- Job: guide one corner of a stack of trays on an inspection machine's magazine. Trays are put in from above and also rise from below.
- Datum: stack centre in plan; z = 0 at the underside of the lowest resting tray, 1,055 mm above the floor.
- Trays: 230 mm in x, 150 mm in y. Eleven stand 165 mm high. Hold them within 1.5 mm each way.
- Trays from below arrive up to 5 mm off centre.
- Plate opening: its corner lies at x 120, y 80. The plate's top is at z 35.
- Foot: 25 mm in x, 40 in y, 10 high, on the plate. Its inner end face at y 79 carries the post.
- A tray carrier passes below, up to z −22.
- Operators lift trays over the post, below 1.4 m from the floor.
- Worst load: a misplaced tray strikes the lower end upward with 214 N.
- Indoors; 24 a year.

A corner guide needs two faces at right angles, so I fold an angle from 3 mm 304 sheet. It stays clean without paint, which the trays would rub off. The legs are 25 mm wide, like the foot.

The inner faces stand 1 mm off the tray, and the outer ones 1 mm inside the plate's opening. The post ends at z 200, 35 mm above the full stack and 1,255 mm above the floor.

Below z 0 each leg ends in a 16 mm tab, bent out by 15 degrees. That opens the guide by 4 mm, and with the 1 mm of play it catches a tray 5 mm off centre. The tabs end 5.6 mm above the passing carrier. They start 6 mm from the outer corner, clear of the main fold, so they can be bent separately.

If a tray strikes one tab's end, 214 N acts 4.1 mm off its root. On a 19 × 3 mm section that is 31 MPa in bending, far below the steel's yield.

CAD program (OpenSCAD, mm):

```openscad
// Outer stack post, drawn lying along y: +y is the brief's up, and y = 0 is its z = 0.
// The outer faces, at x 119 and y 79 in the brief, meet on the y axis here.

$fn = 96;

STACK_Z = 1055;
ANGLE = 25;
ANGLE_T = 3;
OUTER_POST_TOP = 1255;
FLARE_L = 16;  // the posts' lower ends lead a tray in from 5 off centre
FLARE_ANGLE = 15;

top = OUTER_POST_TOP;
t = ANGLE_T;
knee = -1.5 * t * tan(FLARE_ANGLE / 2);

// Sheet is bent to an inside radius of one thickness.
bend_in = t;
bend_out = 2 * t;

function arc(centre, r, from, to) =
    let (steps = ceil(abs(to - from) * $fn / 360))
    [for (i = [0 : steps])
        let (a = from + (to - from) * i / steps)
        centre + r * [cos(a), sin(a)]];

module angle_section() {
    centre = [bend_out, bend_out];
    polygon(concat(
        [[ANGLE, 0], [ANGLE, t]],
        arc(centre, bend_in, 270, 180),
        [[t, ANGLE], [0, ANGLE]],
        arc(centre, bend_out, 180, 270)
    ));
}

// The tab reaches one thickness into the leg and flares out below it.
module tab_section() {
    centre = [0, -bend_in];
    a = 90 + FLARE_ANGLE;
    radial = [cos(a), sin(a)];
    flat = (FLARE_L + knee) * [-cos(FLARE_ANGLE), -sin(FLARE_ANGLE)];
    polygon(concat(
        [[t, 0], [t, t]],
        arc(centre, bend_out, 90, a),
        [centre + bend_out * radial + flat, centre + bend_in * radial + flat],
        arc(centre, bend_in, a, 90)
    ));
}

module tab() {
    translate([2 * t, 0, 0])
        rotate([90, 0, 90])
            linear_extrude(ANGLE - 2 * t)
                tab_section();
}

union() {
    translate([0, top - STACK_Z, 0])
        rotate([90, 0, 0])
            linear_extrude(top - STACK_Z)
                angle_section();
    tab();
    mirror([1, 0, -1]) tab();
}
```
